Under a drone's 2 mm lower deck hangs a leg bracket on four M4 screws. The deck alone is too thin to take the leg's moment; this piece reinforces it from above, at the two stubs where the bracket points right.

- Datum: the inner face of a bulkhead across the stub, and the stub's centreline.
- Screws, as distance inward and offset to the left, looking outward: 30.5 / 8.5, 22.3 / 22.2, 15.1 / -0.8 and 6.8 / 12.9 mm.
- Side plates: inner faces 68 mm apart, ending 39 mm inward of the bulkhead.
- Loose cables hang from 7 mm above the deck. The screw heads, 2.2 mm high, must stay below them.
- Load: 100 N sideways at a foot 405 mm below the deck.
- 120 a year.

About 40 N m arrives through four screws that lie close together. The reinforcement must spread it to the bulkhead and both side plates, so it fills the floor between them: 67.8 mm wide and 39 mm deep, with 3 mm corners.

Height decides the thickness. Heads of 2.2 mm under cables at 7 mm leave 4.8 mm, and I take 4 mm plate, which keeps 0.8 mm free. It is 7075, because I estimate 170 MPa round the screws at full side load, still to be tested.

The outline and the four 4.5 mm holes are laser-cut in one go, then the plate is tumbled and anodised. It is bonded to the deck, so that the two bend as one plate. The pattern of holes is skewed to the stub, so the piece has a right way up.

The model, in build123d:

```python
"""Right doubler. For legs 1 and 3, whose brackets point to the right of their arms.

The origin is the arm's pivot, on the stub's centreline and 47 mm outward of the bulkhead's inner face.
x points outward, y to the left, and z = 0 is the deck's top.
"""

from build123d import *

SIDES = (-1, 1)
CORNERS = ((1, 1), (-1, 1), (-1, -1), (1, -1))  # arms and legs 1 to 4: rear right, rear left, front left, front right
CLEAR = {2: 2.4, 3: 3.4, 4: 4.5}  # clearance holes
PLATE_T = 2
STUB_PLATE_Y = 35
STUB_INSIDE_W = 2 * STUB_PLATE_Y - PLATE_T - 0.2
BULKHEAD_X = -46
DOUBLER_L, DOUBLER_T = 39, 4  # over each leg's bracket: 100 N across a foot put 120 MPa into the deck and 170 into the doubler
PIVOT_R = 326
LEG_X = 194
LEG_Y = 196
LEG_HEADINGS = (14, 176, 194, 356)  # a left and a right leg fold past each other
BRACKET_SCREWS = [(x, s * 8) for x in (-27, -9) for s in SIDES]
ARM_PLANS = [Rot(0, 0, 45 + 90 * k) * Pos(PIVOT_R, 0) for k in range(4)]
LEG_PLANS = [Pos(a * LEG_X, b * LEG_Y) * Rot(0, 0, heading) for (a, b), heading in zip(CORNERS, LEG_HEADINGS)]
k = 1

with BuildPart() as plate:
    with BuildSketch():
        with Locations((BULKHEAD_X - PLATE_T / 2, 0)):
            RectangleRounded(DOUBLER_L, STUB_INSIDE_W, 3, align=(Align.MAX, Align.CENTER))
    extrude(amount=DOUBLER_T)
    with Locations(*[ARM_PLANS[k - 1].inverse() * LEG_PLANS[k - 1] * Pos(p) for p in BRACKET_SCREWS]):
        Hole(CLEAR[4] / 2)

result = plate.part
```
